Two spring-loaded ball valves in an aluminium pump body are adjusted by this piece, and one design serves both, so 4,000 are needed a year. Each sits in an M10x1 hole threaded 12 mm deep, whose mouth is the datum and opens into the grease reservoir: one spring, 8 mm outside and 5.6 inside, ends 10 mm in and presses with 44 N, while the other, 5.5 mm outside, ends 9.5 mm in, presses with 0.9 N and has to be kept central. A thin nut, 3 mm high, locks the setting at the mouth, a 5 mm hexagon key turns it, and grease released by the valve should be able to leave through it.

One end has to suit two springs. A recess 5.8 mm wide and 1 deep centres the thin spring, and the stiff one, 5.6 mm inside, bears on the flat land round it.

At 15 mm long, the screw has about 10 mm in the body, 3 in the lock nut and a little beyond, so there is room to adjust either way. It is threaded from end to end and has no head, so the nut can be run on from outside.

The hexagon socket is 4 mm deep, broached over a 5.1 mm pilot hole that runs 1.5 mm further and takes the chips. A 3.5 mm passage joins it to the recess and lets released grease out into the reservoir.

Brass C360 turns quickly from bar, which counts at 4,000 a year. It does not rust, and 44 N is a trifle for an M10x1 thread.

The model, in OpenSCAD:

```openscad
// Setting screw. z = 0 is the end that meets the spring, 10 to 10.5 mm inside the hole's mouth; z runs outward, to the socket.

$fn = 96;

POINT = tan(31);  // length of a drill's point for each mm of its radius
M10X1_D = 10;
RECESS_D = 5.8;
RECESS_L = 1;

// a hexagon key of 5 turns it
SETTING_L = 15;
SETTING_WAY = 3.5;
KEY = 5;
KEY_L = 4;
KEY_PILOT = 5.1;

CHAMFER = 0.75;
eps = 0.01;

// A cylinder up from z = 0 with both ends chamfered.
module chamfered_cylinder(d, h, c) {
    rotate_extrude()
        polygon([
            [0, 0], [d / 2 - c, 0], [d / 2, c],
            [d / 2, h - c], [d / 2 - c, h], [0, h]
        ]);
}

// A hole down from z = 0 that ends in the drill's point.
module drilled(d, depth) {
    rotate_extrude()
        polygon([
            [0, eps], [d / 2, eps], [d / 2, -depth],
            [0, -depth - POINT * d / 2]
        ]);
}

module screw() {
    difference() {
        chamfered_cylinder(M10X1_D, SETTING_L, CHAMFER);
        translate([0, 0, -eps])
            cylinder(d = SETTING_WAY, h = SETTING_L + 2 * eps);
        translate([0, 0, -eps])
            cylinder(d = RECESS_D, h = RECESS_L + eps);
        translate([0, 0, SETTING_L])
            drilled(KEY_PILOT, KEY_L + 1.5);
        translate([0, 0, SETTING_L - KEY_L])
            cylinder(r = KEY / 2 / cos(30), h = KEY_L + eps, $fn = 6);
    }
}

screw();
```
